- A drill press table climbs its column on this toothed bar. We need 5,000 a year.
- Column: 72.95 mm in diameter. The bar stands against it and travels round it when the table is swung.
- Ends: a ring below and a ring above, each with a 45° conical seat that is 83 mm wide at the mouth and narrows to the column. The mouths face each other, 490 mm apart. Neither ring turns.
- Gear: module 2, 18 teeth, 20° flanks, 16 mm wide, left-hand helix of 4.8°. Its axis is 60.6 mm from the column's and travels from 37 to 422 mm above the lower mouth.
- The table's bracket takes the bar along in a groove 16.6 mm wide, whose floor is 45.05 mm from the column's axis.
- Load along the bar: 335 N of table and work, and 1,335 N if someone drills with the table's clamp slack.
- Chips, cutting fluid, occasional grease.

The bar cannot be screwed to the column, because it has to travel round it. Its ends are therefore bevelled at 45° and sit in the two conical seats, which keep them close to the column. At 497 mm long it has 1.2 mm of end play, so it does not wedge as the table swings.

A 16 × 8 mm flat bar fits the bracket's groove with 0.3 mm at each side. The 70 tooth gaps are 4.5 mm deep and leave 3.5 mm of steel behind them. There 1,335 N gives 1,335 / (16 × 3.5) = 24 MPa of compression. It acts on the teeth's pitch line, 4.25 mm outside the middle of that steel, and so adds up to 1,335 × 4.25 / (16 × 3.5² / 6) = 174 MPa of bending. C45 bears the 198 MPa: even normalised, it yields above 300 MPa.

The gaps begin 13 mm below the gear's lowest position and run 37 mm past its highest, so the teeth always mesh fully. They slant by 4.8° to suit the helical gear, which only means setting the bar over while they are cut.

C45 suits the sliding teeth. Zinc plating protects them from cutting fluid, where paint would be scraped off.

The model, in FreeCAD:

```python
"""Rack. Its back lies on y = 0, 36.55 mm from the column's axis, and its lower end on z = 0, 4.1 mm below the lower ring's mouth. Its teeth point to -y, slanted to suit the helical gear. The bevelled ends keep it against the column."""

import math
import FreeCAD as App
import Part
from FreeCAD import Vector

COLUMN_D = 73
BASE_FACE = 44
FLANGE_H = 44
RACK_SEAT_D = 83  # the mouth of the 45 degree seats in the lower ring (flange) and the upper one (collar), in which the rack's ends go round
COLLAR_Z = 578
RACK_W, RACK_T, RACK_PLAY = 16, 8, 1  # the end play keeps it from wedging as the table swings
RACK_BACK = COLUMN_D / 2 + 0.05
RACK_SUNK = RACK_SEAT_D / 2 - math.hypot(RACK_BACK, RACK_W / 2)
RACK_Z = BASE_FACE + FLANGE_H - RACK_SUNK
RACK_L = math.floor(COLLAR_Z + RACK_SUNK - RACK_Z - RACK_PLAY)
RACK_PLAIN = 28  # at each end
TILT_Z = 318.5
LIFT_MODULE = 2
LIFT_TEETH = 18
WORM_PD = 24
LIFT_HELIX = -math.asin(LIFT_MODULE / WORM_PD)  # 4.8 degrees, left-handed: the lead angle of the worm that turns the gear; so small, the worm locks itself and holds the table, and a clockwise crank on it lifts
LIFT_PD = LIFT_MODULE * LIFT_TEETH / math.cos(LIFT_HELIX)
LIFT_PITCH = math.pi * LIFT_PD / LIFT_TEETH
WORM_Z = 13
GEAR_Z = WORM_Z - (LIFT_PD + WORM_PD) / 2
RACK_BACKLASH = 0.15
RACK_FIRST = RACK_PLAIN + (TILT_Z + GEAR_Z - RACK_Z - RACK_PLAIN) % LIFT_PITCH
RACK_GAPS = int((RACK_L - RACK_PLAIN - RACK_FIRST) / LIFT_PITCH) + 1


def tan(angle):
    return math.tan(math.radians(angle))


def prism(corners, width):
    """Extrudes an outline through corners (y, z) along x, half the width to each side."""
    points = [Vector(-width / 2, y, z) for y, z in corners]
    return Part.Face(Part.makePolygon(points + points[:1])).extrude(Vector(width, 0, 0))


def rack_gap(module, backlash):
    """One gap of a rack, as (height over the pitch line, place along the rack)."""
    half = lambda h: math.pi * module / 4 + backlash / 2 + h * tan(20)
    low, high = -1.25 * module, 1.3 * module
    return [(low, -half(low)), (high, -half(high)), (high, half(high)), (low, half(low))]


gap = prism([(LIFT_MODULE - RACK_T - h, z) for h, z in rack_gap(LIFT_MODULE, RACK_BACKLASH)], 2 * RACK_W)
gap.rotate(Vector(0, 0, 0), Vector(0, 1, 0), -math.degrees(LIFT_HELIX))

rack = prism([(0, 0), (-RACK_T, RACK_T), (-RACK_T, RACK_L - RACK_T), (0, RACK_L)], RACK_W)
rack = rack.cut([gap.translated(Vector(0, 0, RACK_FIRST + k * LIFT_PITCH)) for k in range(RACK_GAPS)])

result = rack
Part.show(result)
```
